Design the clamp that holds a panel meter against the back of a cabinet door. Each meter has one on either side, ideally the same part.

Datum: axis of an M4 stud on the door, at the level of the meter's back; x away from the meter, y up, z toward the door. The door's inner face is at z 15, and the stud ends at z -10. A wing nut 5.2 mm high is tightened on it by hand and stays tight for years, in rooms up to 40 °C.

The meter is 65 mm high. Its back reaches from its edge at x -9 to a round barrel that starts at x -25. A thin frame between meter and door extends to x -4.5. On one side a lamp's nut begins at x 11.2. The next meter follows 70.5 mm below. Mains terminals are close by, so the part must resist fire. Eight go into each cabinet, 12,000 a year.

The clamp is a small lever: the nut pulls in the middle, a nose presses on the meter and a heel stands on the door. It is injection moulded in flame-retardant PBT with 30% glass, which keeps its stiffness under a lasting load better than unfilled plastic.

The plate is 24 x 46 mm and 3 mm thick, which leaves 7 mm of stud for the 5.2 mm nut. Its nose reaches 14 mm from the stud and so bears on the outer 5 mm of the meter's back.

The heel is 15 mm high, the distance from the meter's back to the door, so the clamp sits level. It stands 7 mm beyond the stud. A third to just under half of the nut's pull then reaches the meter, and the door takes the rest. The heel is 20 mm long, against rocking, and 2.4 mm thick at its filleted root.

Upper and lower halves are alike, so one shape fits both sides. Heel and plate taper away from the bearing face, where the mould parts.

The model, in CadQuery:

```python
"""Meter clamp. About its stud: the nose bears on the meter's back, z = 0, and the heel on the door."""

import cadquery as cq

SHEET = 1.21
CLEAR = {3: 3.4, 4: 4.5, 5: 5.5, 6: 6.6, 8: 9}
DRAFT = 1
BEZEL_FLANGE = 1.5
METER_FACE = -SHEET - BEZEL_FLANGE
METER_BACK = METER_FACE - 13.5
CLAMP_L = 46
CLAMP_W = 24
CLAMP_T = 3
CLAMP_NOSE, HEEL_X, HEEL_T, HEEL_L = 14, 7, 2.4, 20  # from the stud

heel = (
    cq.Workplane("XY")
    .center(HEEL_X, 0)
    .slot2D(HEEL_L, HEEL_T, 90)
    .extrude(-METER_BACK - SHEET, taper=DRAFT)
)

# edges where the heel meets the plate
heel_root = cq.selectors.BoxSelector(
    (HEEL_X - HEEL_T, -HEEL_L / 2 - 1, -0.1),
    (HEEL_X + HEEL_T, HEEL_L / 2 + 1, 0.1),
    boundingbox=True,
)

clamp = (
    cq.Workplane("XY")
    .center(CLAMP_W / 2 - CLAMP_NOSE, 0)
    .slot2D(CLAMP_L, CLAMP_W, 90)
    .extrude(-CLAMP_T, taper=DRAFT)
    .faces("<Z")
    .edges()
    .fillet(1)
    .union(heel)
    .edges(heel_root)
    .fillet(0.8)
    .copyWorkplane(cq.Workplane("XY"))
    .hole(CLEAR[4])
)

result = clamp
```
